Two hundred times a year, a 30 g action camera is hung on a drone by the rear half of its case, which must tilt it from level to 20° up and take 11 N at 26.5 mm above the tilt axis in a knock. From that axis (mm, x aft, y right, z up), the front half meets it at x = -4 with a 60 x 43 mm outline from z = 5, its lower right corner cut beyond y = 17 and below z = 17.5; the board's rear face is at x = -2, with screws at (-26.8, 8.2), (±26.8, 44.8) and (26.8, 20.7). A 4 W heat sink, 16 mm wide, reaches x = 2.5 at (-11, 34), a card holder shows at (15.5, 29.5), a key at (16, 41), and a plug enters from the left at z = 16. The mount offers an M3 bolt on the axis between ears 9.6 mm apart, 1 mm rubber washers, and a pocket 8 mm long fore and aft, from 4.8 to 8.4 mm below the axis.

The knock sets the layout: all of the camera's load leaves through one lug. The part is printed solid in PETG, lying on its back, so that the lug's layers run along the pull. The panel beside the hump needs support.

The lug is 8 mm wide, which leaves the two washers squeezed by a fifth between the ears. Below the axis it ends in a tooth of 8 mm radius. Each flank stands upright at one end of the tilt and meets a wall of the pocket there.

Inside, an 8 mm wide spine and a cross rib lead the load into the walls of a hump. Just above the case's floor the spine and back wall alone see 11 x 20.5 / (8 x 6²/6) = 4.7 MPa.

The hump gives the heat sink 1 mm of air behind its fins, and four 14 x 2 mm slots vent it. Two windows open to card and key. Recesses sink the screw heads.

The model, in CadQuery:

```python
"""Camera back. With the hump over the heat sink, its vents, and the lug on which the camera tilts."""

import math

import cadquery as cq

SIDES = (-1, 1)
PRINTED_PLAY = 0.3  # of a screw in a printed hole
SH_DEPTH, SH_H = 4.25, 2.9
CAMERA_WAYS = 3
TILT_RANGE = 20
CASE_W, CASE_BOTTOM, CASE_TOP, CASE_R, CASE_WALL = 60, 5, 48, 2, 1
CASE_STEP = (17, 17.5)  # the corner cut away at the lower right
CASE_SEAM = -4
CASE_BACK = 1
HUMP_BACK = 4.5
HUMP = ((-22, CASE_BOTTOM), (15, CASE_BOTTOM), (15, 18), (0, 18), (0, 45), (-22, 45))
VENTS, VENT_AT, VENT_PITCH, VENT_SIZE = 4, (-11, 34), 4.6, (14, 2)
CARD_AT, CARD_SIZE = (15.5, 29.5), (14, 16)
BUTTON_AT = (16, 41)
BUTTON_SIZE = (11, 2.4)
LENS_AT = (-18, 36)
CORE_X, CORE_T, CORE_SOCKET_Z = -3, 1, 16
CASE_SCREW_INSET, CASE_BOSS_D, CASE_SCREW_SEAT = 3.2, 4.6, -0.5
LUG_W, LUG_R, TOOTH_R, STOP_GAP, TILT_BOLT_CLEAR = 8, 4.5, 8, 8, 3 + PRINTED_PLAY
CASE_OUTLINE = ((-CASE_W / 2, CASE_BOTTOM), (CASE_STEP[0], CASE_BOTTOM), CASE_STEP, (CASE_W / 2, CASE_STEP[1]), (CASE_W / 2, CASE_TOP), (-CASE_W / 2, CASE_TOP))
CASE_SCREWS = [(s * (CASE_W / 2 - CASE_SCREW_INSET), z) for s, low in zip(SIDES, (CASE_BOTTOM, CASE_STEP[1])) for z in (low + CASE_SCREW_INSET, CASE_TOP - CASE_SCREW_INSET)]


def sh(ways):
    return ways + 2, SH_DEPTH, SH_H


def across(x):
    """The workplane that looks at the camera's back, at a value of x."""
    return cq.Workplane("YZ", origin=(x, 0, 0))


def case_layer(start, end, inset=0, outline=CASE_OUTLINE):
    """A slab of the camera's outline between two values of x."""
    wire = cq.Wire.makePolygon([cq.Vector(start, y, z) for y, z in outline], close=True)
    wire = wire.fillet2D(CASE_R, wire.Vertices())
    if inset:
        wire = wire.offset2D(-inset)[0]
    return cq.Workplane(obj=cq.Solid.extrudeLinear(wire, [], cq.Vector(end - start, 0, 0)))


def plug_opening():
    return cq.Workplane("XY").box(SH_H + 0.6, 2 * CASE_WALL + 1, sh(CAMERA_WAYS)[0] + 0.6).translate((CORE_X - SH_H / 2, -CASE_W / 2, CORE_SOCKET_Z))


def corner_bosses(x, diameter, length):
    """Four screw bosses, each run out into its corner of the case."""
    corners = [(y + math.copysign(diameter / 4, y), z + math.copysign(diameter / 4, z - LENS_AT[1])) for y, z in CASE_SCREWS]
    bosses = across(x).pushPoints(CASE_SCREWS).circle(diameter / 2).extrude(length)
    return bosses.union(across(x).pushPoints(corners).rect(diameter / 2, diameter / 2).extrude(length))


def tilt_lug():
    lug = cq.Workplane("XZ").circle(TOOTH_R).extrude(LUG_W / 2, both=True)
    # each flank of the tooth stands upright at its end of the tilt
    for tilt in (0, TILT_RANGE):
        gap = cq.Workplane("XY").box(STOP_GAP, 2 * LUG_W, 2 * TOOTH_R).translate((0, 0, -TOOTH_R))
        lug = lug.intersect(gap.rotate((0, 0, 0), (0, -1, 0), tilt))
    neck = cq.Workplane("XY").box(HUMP_BACK - CASE_SEAM, LUG_W, CASE_BOTTOM + CASE_WALL, centered=(False, True, False)).translate((CASE_SEAM, 0, 0))
    return (
        lug.union(cq.Workplane("XZ").circle(LUG_R).extrude(LUG_W / 2, both=True))
        .union(neck)
        .cut(cq.Workplane("XZ").circle(TILT_BOLT_CLEAR / 2).extrude(LUG_W, both=True))
    )


shell = (
    case_layer(CASE_SEAM, CASE_BACK)
    .union(case_layer(CASE_BACK, HUMP_BACK, outline=HUMP))
    .faces(">X")
    .edges()
    .chamfer(0.5)
    .union(tilt_lug())
    .cut(case_layer(CASE_SEAM, CASE_BACK - CASE_WALL, CASE_WALL))
    .cut(case_layer(CASE_SEAM, HUMP_BACK - CASE_WALL, CASE_WALL, HUMP))
)

# a spine and a cross rib lead the lug's load into the hump's walls
left, shelf = HUMP[0][0], HUMP[2][1]
rib_x = CORE_X + CORE_T + 0.5
rib_depth = HUMP_BACK - CASE_WALL - rib_x
spine = across(rib_x).center(0, (shelf + CASE_BOTTOM) / 2).rect(LUG_W, shelf - CASE_BOTTOM).extrude(rib_depth)
rib = across(rib_x).center(left / 2, shelf - CASE_WALL / 2).rect(-left, CASE_WALL).extrude(rib_depth)
shell = shell.union(spine).union(rib)

shell = shell.union(corner_bosses(CORE_X + CORE_T, CASE_BOSS_D + 0.4, CASE_BACK - CASE_WALL - CORE_X - CORE_T))
shell = (
    shell.copyWorkplane(across(CASE_BACK))
    .pushPoints(CASE_SCREWS)
    .cboreHole(2, 3.6, CASE_BACK - CASE_SCREW_SEAT, CASE_BACK - CORE_X)
)

inside = CASE_BACK - CASE_WALL
vents = across(inside).center(*VENT_AT).rarray(1, VENT_PITCH, 1, VENTS).slot2D(*VENT_SIZE).extrude(HUMP_BACK)
card = across(inside).center(*CARD_AT).rect(*CARD_SIZE).extrude(HUMP_BACK).edges("|X").fillet(1)
button = across(inside).center(*BUTTON_AT).slot2D(*BUTTON_SIZE).extrude(HUMP_BACK)
shell = shell.cut(vents).cut(card).cut(button).cut(plug_opening())

result = shell
```
